Fingers must be kept from a 150 W arc lamp while an estimated 7 litres of cooling air a second pass in, by a door that swings 97° for lamp changes; 600 are built a year. With x from the hinge axis toward the free edge, y outward and z from the table, in mm, two hinges 7.5 deep have their seats at y -3 and M3 screws at x 10, z 42, 51, 169.5 and 178.5, and the shut door rests on a sill at y 4.5, z 18.5 to 21.7, within a frame that starts at x 83 and z 199. It must clear a fixed nose at x 51 to 94, z 21 to 37, which stands out to y 34, is open on top at x 54 to 83 as far as y 31.5, and rises to z 75 beyond x 83. It must also carry a latch with an 8 mm head at x 75.5, z 140, on a bracket welded to the door's back, an interlock magnet on M3 screws at x 26 and 42, z 43, and a 4 mm gasket of foam in conductive fabric, squeezed to 2.8 against an earthed fin at x 7 to 12, y -7.3.

Air has to pass where a finger can't, so the face is perforated: 263 holes of 3.8 mm give about 30 cm². At 7 litres a second the air enters at 0.007 / 0.003 = 2.3 m/s.

The door is 1.5 mm aluminium 5052, laser-cut, folded and powder coated. Being metal, it can be earthed through the gasket, under which it stays bare.

Two folds set the hinge flange 9 mm behind the face. The hinges, 7.5 mm deep, fit in that step and don't stand out in front. The same flange carries the gasket on its back, 2.8 mm from the fin.

At the lower free corner the sheet is cut away for the nose. A hood folds out there by 25 mm, 1 mm above the nose; it covers the nose's open top, where a finger could get in, and gives the fingers a hold. A side leaf stands up from its end at the free edge.

A 10 mm hole lets the latch's head through, and two 4.2 mm holes take pressed-in standoffs for the magnet.

The part in CadQuery (millimetres):

```python
"""Lamp door, shut. The origin is on the hinge axis, at the table's height.

x and y run opposite to the brief's: the free edge is at -x and the front at -y.
"""

import cadquery as cq

CLEAR = {2: 2.4, 3: 3.4, 4: 4.5}
STANDOFF_D = 4.2
T, BEND = 1.5, 1.5  # sheet and its inside radius
VENT_D, VENT_PITCH, VENT_COLUMN = 3.8, 5, 4.5
DOOR_FACE, DOOR_FLANGE, DOOR_EDGE, DOOR_WEB, DOOR_HOOD, DOOR_R = -6, 3, -82.5, -16.5, 38, 3
HINGE_Z = (40.5, 180)
HINGE_SIDES = list(zip(HINGE_Z, (-1, 1)))  # the two hinges face each other, so the door can't be lifted off
LEAF_SCREWS = [z - side * step for z, side in HINGE_SIDES for step in (1.5, 10.5)]
LEAF_X = -10
LATCH = (-75.5, 140)
MAGNET_SCREWS = [(-42, 43), (-26, 43)]


def block(xs, ys, zs):
    size = (xs[1] - xs[0], ys[1] - ys[0], zs[1] - zs[0])
    return cq.Workplane().box(*size, centered=False).translate((xs[0], ys[0], zs[0]))


def bore(d, y, places):
    """Holes through the sheet whose front is at y."""
    return cq.Workplane("XZ", origin=(0, y, 0)).pushPoints(places).circle(d / 2).extrude(-T)


def fold(plane, length, *corners):
    """Bent sheet, from the corners of its middle line."""
    corners = [cq.Vector(x, y) for x, y in corners]
    way = (corners[1] - corners[0]).normalized()
    start = corners[0] + cq.Vector(-way.y, way.x) * (T / 2)
    section = plane.moveTo(start.x, start.y)
    for path in (corners, corners[::-1]):  # up one side of the sheet and back down the other
        ways = [(b - a).normalized() for a, b in zip(path, path[1:])]
        sides = [cq.Vector(w.y, -w.x) * (T / 2) for w in ways]
        first, last = path[0] + sides[0], path[-1] + sides[-1]
        section = section.lineTo(first.x, first.y)
        for i in range(1, len(path) - 1):
            corner = path[i] + sides[i - 1] + sides[i]
            r = BEND if ways[i - 1].cross(ways[i]).z < 0 else BEND + T
            a, b = corner - ways[i - 1] * r, corner + ways[i] * r
            section = section.lineTo(a.x, a.y).tangentArcPoint((b.x, b.y), relative=False)
        section = section.lineTo(last.x, last.y)
    return section.close().extrude(length)


def vents(x, columns, low, high):
    """Staggered columns of vent holes."""
    rows = range(int((high - low) / VENT_PITCH) + 1)
    holes = [(x + i * VENT_COLUMN, low + (j + i % 2 / 2) * VENT_PITCH) for i in columns for j in rows]
    return [hole for hole in holes if hole[1] <= high]


DOOR_VENTS = vents(-60.5, range(-3, 0), 46, 123.5) + vents(-60.5, range(3), 46, 166) + vents(-60.5, range(3, 9), 51, 166)

face, hood = DOOR_FACE + T / 2, DOOR_HOOD
door = fold(
    cq.Workplane("XY").workplane(offset=20),
    178,
    (DOOR_EDGE, face),
    (DOOR_WEB - T / 2, face),
    (DOOR_WEB - T / 2, DOOR_FLANGE + T / 2),
    (-5.5, DOOR_FLANGE + T / 2),
)
for zs in ((20, 26), (193.5, 198)):  # the hinge flange is cut short at both ends, below to clear the sill
    door = door.cut(block((DOOR_WEB - T - BEND, 0), (DOOR_FACE, 5), zs))
door = door.cut(block((DOOR_EDGE, -48.5), (DOOR_FACE, 0), (20, hood + T + BEND)))
door = door.cut(block((-51.5, -48.5), (DOOR_FACE, 0), (hood, hood + 4)))

# hood over the nose
door = door.union(
    fold(
        cq.Workplane("YZ").workplane(offset=DOOR_EDGE + 3),
        28,
        (face, hood + 5),
        (face, hood + T / 2),
        (-31, hood + T / 2),
    )
)
door = door.union(
    fold(
        cq.Workplane("XZ").workplane(offset=11),
        20,
        (DOOR_EDGE + 5, hood + T / 2),
        (DOOR_EDGE + T / 2, hood + T / 2),
        (DOOR_EDGE + T / 2, 74),
    )
)

# the free corners at the bottom and top of the face
door = door.edges("|Y").edges("<Z or >Z").edges("not >X").fillet(DOOR_R)

door = (
    door.cut(bore(10, DOOR_FACE, [LATCH]))
    .cut(bore(STANDOFF_D, DOOR_FACE, MAGNET_SCREWS))
    .cut(bore(CLEAR[3], DOOR_FLANGE, [(LEAF_X, z) for z in LEAF_SCREWS]))
    .cut(bore(VENT_D, DOOR_FACE, DOOR_VENTS))
)

result = door
```
